Inside a subsea latch, an umbilical of up to 40 mm runs down through a steel coil spring. This part keeps the two apart.

Take the top of the fixed spring cap as datum and measure downward. The cap has a 49.3 mm hole through its 5 mm roof. Below it the spring leaves 50.5 mm free inside. A ram carries the spring's lower end, 97 down at rest and 75 at the top of the stroke, and its bore is 50.5 as well. That bore narrows to 45 at a step which lies 114 down at rest and rises by 22 to 92; the part mustn't touch it. Above the datum, a nose leaves a room 60.5 across and 3.3 high, and closes over it.

The only load is the cable's rubbing and side pull. Seawater and silt get everywhere. Quantity: 20 a year.

The cable needs a smooth wall that doesn't corrode, in the narrow ring between a 40 mm cable and a 50.5 mm spring. Acetal suits both, turned from bar.

The tube is 49 outside and 45 inside. That leaves 2 mm of wall, 5 mm of freedom for the thickest cable, and 0.75 mm to the spring all round.

It hangs from a collar 60 across and 3 thick, which lies on the cap and is trapped by the nose, so it needs no fastener and lifts out once the nose is off. It reaches 91 below the datum, 1 mm short of the ram's step at the top of the stroke. At rest this leaves the spring's lowest 6 mm uncovered. They lie 2.75 mm behind the 45 mm bores of tube and ram, which are then less than 30 mm apart, so only a kinked cable could touch them.

The bore's lower end is rounded by 1 mm and its upper end chamfered, so the cable doesn't meet a sharp edge.

CAD program (build123d, mm):

```python
"""Liner. Z points up from the tube's lower end; the brief's datum, the top of the cap, is at z = 91."""

from build123d import *

HOUSING_H = 101
NECK_H = 36
FLANGE_H = 16
FLANGE_Z = HOUSING_H + NECK_H
BODY_TOP = FLANGE_Z + FLANGE_H
PASSAGE_D = 45
STROKE = 22
ROD_TOP = 173
LINER_D, LINER_FOOT, LINER_COLLAR_D, LINER_COLLAR_H = 49, 109, 60, 3
SEAT_ROOF = 5
SEAT_H = ROD_TOP + STROKE + SEAT_ROOF - BODY_TOP
LINER_L = BODY_TOP + SEAT_H + LINER_COLLAR_H - LINER_FOOT
LINER_OUTSIDE = [(LINER_D / 2, 0, -0.6), (LINER_D / 2, LINER_L - LINER_COLLAR_H), (LINER_COLLAR_D / 2, LINER_L - LINER_COLLAR_H, -0.5), (LINER_COLLAR_D / 2, LINER_L, -0.5)]
LINER_INSIDE = [(PASSAGE_D / 2, LINER_L, -0.5), (PASSAGE_D / 2, 0, 1)]


def outline(corners, plane=Plane.XZ):
    """A sketch through the corners; a corner's third figure rounds it, or chamfers it if negative."""
    with BuildSketch(plane) as sketch:
        Polygon(*[corner[:2] for corner in corners], align=None)
        for u, v, *edge in corners:
            if edge:
                vertex = sketch.vertices().sort_by_distance((u, v, 0))[0]
                fillet(vertex, edge[0]) if edge[0] > 0 else chamfer(vertex, -edge[0])
    return sketch.sketch


with BuildPart() as liner:
    revolve(outline(LINER_OUTSIDE + LINER_INSIDE), Axis.Z)

result = liner.part
```
